This piece closes the underside of a vacuum well while a magnetic coupling works through it. The well has an 80 mm bore, an O-ring of 91 mm mean diameter in its end face and six M4 threads on a 114 mm circle. From that end face, one 70 mm magnet disc turns 1.5 mm above and its partner 4.5 mm below, both at 1,400 rpm with alternating poles; neither may come closer than 1 mm. Full vacuum acts above and air at 1 bar below, with solvent vapour inside. A motor bracket bears on its underside at four of the screws. The yearly need is 1,500.

Magnets sweep past this wall all the time, so metal would drag and heat through eddy currents. Glass-epoxy laminate does neither, and it is stiff for a plastic. It is routed from 3 mm sheet.

Stiffness sets the thickness. Taken as a disc resting on the 80 mm bore, with a modulus of 18 GPa, it bows up by about 0.4 mm under vacuum. That leaves about 1.1 mm to the upper disc. A 2 mm plate would bow by about 1.5 mm, the whole gap. A 4 mm plate would bow by only about 0.2 mm, but the motor and the lower disc hang from the bracket on its underside: they would sit 1 mm lower, with the same 1.5 mm gap, and the wider space between the magnets would weaken the coupling.

Stress is low: 1.2 × 0.101 × (40/3)² = 22 MPa.

The plate is 126 mm across, which covers the O-ring and leaves material outside the six 4.5 mm screw holes. Both faces stay flat and plain: the seal's groove is in the well, and the vacuum itself presses the plate home.

The part in CadQuery (millimetres):

```python
"""Closure plate. Its underside is at z = 0; the well's end face meets its top, at z = 3."""

import cadquery as cq

M4_CLEAR = 4.5
WELL_PCD = 114
CLOSURE_D = 126
CLOSURE_T = 3

result = (
    cq.Workplane("XY")
    .circle(CLOSURE_D / 2)
    .extrude(CLOSURE_T)
    .faces(">Z")
    .workplane()
    .polarArray(WELL_PCD / 2, 30, 360, 6)
    .hole(M4_CLEAR)
)
```
